A strain wave reducer below turns, through this upright shaft, the upper of two robot arms by 86°, at 23 N m peak; its top is in vacuum at 10⁻⁶ Pa, the rest in air, up to 80 °C. From the upper bearing's top face, two 25 x 47 x 12 mm bearings 36 mm apart are clamped by a lock nut M25 x 1.5 at -60 mm, a flexspline (bore 11 mm, boss 3 mm, six M4 on 17 mm) sits at -74 mm, and two magnetic pole rings of 25.2 mm bore, which hold sealing fluid, lie at 4 to 9 and 12 to 17 mm; the shaft enters them from below. From 26.5 to 76.5 mm it carries, under an M6 end screw, the other arm's 20 mm bearings, a spacer and, from 62.5 mm, the drive link's clamping hub with a 6 mm key; 150 a year.

The seal decides the material. Its flux must pass through the shaft, and the top stands bare in vacuum, so I take 17-4PH, which is both magnetic and stainless. It is turned, aged and ground.

Because the shaft enters the seal from below, nothing above the seal is thicker than 25 mm. A 31 mm collar under it takes the upper bearing's inner ring. Inside each pole ring the shaft has five teeth, 0.4 mm wide between grooves 0.6 mm deep. At an estimated 0.25 bar a tooth, ten hold 2.5 bar against 1.

The upper end is 20 mm thick and stops 0.7 mm short of its stack, so the end screw clamps the stack and not the shaft. Where the key seat, 3.5 mm deep, leaves 16.5 mm, the peak torque gives about 16 x 23,000 / (π x 16.5³) = 26 MPa. The hub's grip carries this torque; the key seat sets the angle. The seat runs out through the top face: if it ended with the key, it would stop 0.3 mm short of that face, and so thin a lip breaks out in milling or sheds a chip into the vacuum later. The washer under the end screw keeps the key in. Below, an 11 mm spigot centres the flexspline.

The part in build123d (millimetres):

```python
"""Upper reach shaft, upright; the upper bearing's top face, from which the brief measures, lies at z = 7."""

import math
from build123d import *

UP = (0, 0, 1)
DOWN = (0, 0, -1)
BELOW = (Align.CENTER, Align.CENTER, Align.MAX)


def polar(radius, angle):
    return radius * math.cos(math.radians(angle)), radius * math.sin(math.radians(angle))


def bolt_circle(diameter, count, start=0):
    return [polar(diameter / 2, start + 360 * k / count) for k in range(count)]


PITCH = {3: 0.5, 4: 0.7, 5: 0.8, 6: 1, 8: 1.25, 10: 1.5}
SLIP = 0.02
CHAMFER, LARGE_CHAMFER, RAMP = 0.5, 1, 1.5  # the ramp leads a seal or a bearing on to its seat
RELIEF_W = 1.5
RELIEF = 0.25
EASE = 0.3
DRAW = 0.2
RING_SHORTFALL = 0.25  # a matched bearing ring may be so much under its width
PAIR_DRAW = DRAW + 2 * RING_SHORTFALL
END_TAP = 14
Z_HEAD = 28
HEAD_ROOF = 4
SHAFT_BEARING = (25, 47, 12)  # bore, outside, width
MAIN_SEAL, SHAFT_SEAL = (135, 165, 6), (25, 42, 5)  # track, seat, width of a pole ring
MAGNETS = {MAIN_SEAL: (142, 158, 5), SHAFT_SEAL: (30, 40, 3)}  # bore, outside, width
STAGE_PITCH = 1
STAGE_GROOVE = 0.6
COLLAR_GAP = 1
SEAL_H = {seal: 2 * seal[2] + magnet[2] for seal, magnet in MAGNETS.items()}
Z_COLLAR = 7
SHAFT_COLLAR = 31
SLEEVE_L = 36
Z_LOCK_NUT = Z_COLLAR - SLEEVE_L - 2 * SHAFT_BEARING[2]
Z_SHAFT_THREAD, SHAFT_THREAD_RELIEF = Z_LOCK_NUT - 2, (3, 1.1)
Z_FLEXSPLINE = Z_LOCK_NUT - 14
FLEX_BORE = 11
FLEX_BOSS_T = 3
FLEX_HOLES = bolt_circle(17, 6)
FLEX_SCREW = 4
LINK_T = 20
Z_ARM, ARM_STEP = 32, 36  # underside of the lower arm; the upper arm lies one step higher
SHOULDER_BEARING = (20, 32, 7)
LIP = 1.5
CAP_T = 4.5
SHAFT_END_D = SHOULDER_BEARING[0]
SHAFT_KEY = (6, 12, 3.5)
SHAFT_KEY_SEAT = (SHAFT_KEY[0], SHAFT_KEY[0] + SHAFT_KEY[1], SHAFT_KEY[2])  # longer than the key by its width, to run out through the top face
SHAFT_KEY_Z = 8.5
Z_SHAFT_END = Z_ARM + ARM_STEP + LINK_T - CAP_T


def facing(point, way):
    """A place on a face that looks that way."""
    return Plane(point, z_dir=way).location


def spots(points, z, way=UP, frame=Location()):
    return [frame * facing((x, y, z), way) for x, y in points]


def outline(points, plane=Plane.XY):
    """A closed outline; a third number rounds that corner."""
    with BuildSketch(plane) as sketch:
        area = sum(a[0] * b[1] - b[0] * a[1] for a, b in zip(points, points[1:] + points[:1]))
        Polygon(*[p[:2] for p in (points if area > 0 else points[::-1])], align=None)
        for u, v, radius in (p for p in points if len(p) == 3):
            fillet(sketch.vertices().sort_by_distance((u, v, 0))[0], radius)
    return sketch.sketch


def section(points):
    """Half a section to revolve, as (radius, height)."""
    return outline(points, Plane.XZ)


def drill(places, d, depth):
    with Locations(*places):
        Cylinder(d / 2, depth, align=BELOW, mode=Mode.SUBTRACT)


def core(d):
    return round(d - PITCH[d] + 0.01, 1)


def tap(places, d, depth):
    """Blind tapped holes, with the core hole three pitches deeper."""
    drill(places, d, depth)
    drill(places, core(d), depth + 3 * PITCH[d])


def relief(r, shoulder, way, width=RELIEF_W, depth=RELIEF):
    """The corners of a groove in a shaft of radius r, from that side (1: above) to its shoulder."""
    return [(r, shoulder + way * width), (r - depth, shoulder + way * width), (r - depth, shoulder)]


def key_seat(key, shaft_d, z):
    width, length, depth = key
    with BuildSketch(Plane.YZ.offset(shaft_d / 2 - depth)) as sketch:
        with Locations((0, z)):
            SlotOverall(length, width, rotation=90)
    return sketch.sketch


def seal_track(seal, roof):
    """The corners of a shaft inside its seal, from above: a row of teeth for each pole ring; the last groove runs on to the collar."""
    r, root, half = seal[0] / 2, seal[0] / 2 - STAGE_GROOVE, STAGE_GROOVE / 2
    grooves = [top - k * STAGE_PITCH for top in pole_tops(seal, roof) for k in range(seal[2] // STAGE_PITCH + 1)]
    track = [corner for z in grooves for corner in ((r, z + half), (root, z + half), (root, z - half), (r, z - half))]
    return track[:-2] + [(root, collar_top(seal, roof))]


def pole_tops(seal, roof):
    return roof, roof - SEAL_H[seal] + seal[2]


def collar_top(seal, roof):
    return roof - SEAL_H[seal] - COLLAR_GAP


level = 1

end, track, collar, pilot = (d / 2 for d in (SHAFT_END_D - SLIP, SHAFT_SEAL[0], SHAFT_COLLAR, FLEX_BORE - SLIP))
top, shoulder, roof, foot, tip = Z_SHAFT_END - PAIR_DRAW, Z_ARM + LIP, Z_HEAD - HEAD_ROOF, Z_FLEXSPLINE, Z_FLEXSPLINE - FLEX_BOSS_T + DRAW
with BuildPart() as shaft:
    link_seat = [(0, top), (end - CHAMFER, top), (end, top - CHAMFER), *relief(end, shoulder, 1)]
    teeth = [(track - CHAMFER, shoulder), (track, shoulder - RAMP), *seal_track(SHAFT_SEAL, roof), (collar, collar_top(SHAFT_SEAL, roof))]
    journal = [(collar, Z_COLLAR), *relief(track, Z_COLLAR, -1)[::-1], *relief(track, Z_SHAFT_THREAD, 1, *SHAFT_THREAD_RELIEF)]
    nut_thread = [(track, Z_SHAFT_THREAD), (track, foot + LARGE_CHAMFER), (track - LARGE_CHAMFER, foot)]
    spigot = [*relief(pilot, foot, -1, 1)[::-1], (pilot, tip + EASE), (pilot - EASE, tip), (0, tip)]
    revolve(section(link_seat + teeth + journal + nut_thread + spigot), Axis.Z)
    extrude(key_seat(SHAFT_KEY_SEAT, SHAFT_END_D, Z_ARM + level * ARM_STEP + SHAFT_KEY_Z + SHAFT_KEY[0] / 2), 5, mode=Mode.SUBTRACT)
    tap([Pos(0, 0, top)], 6, END_TAP)
    tap(spots(FLEX_HOLES, foot, DOWN), FLEX_SCREW, 7)

result = shaft.part
```
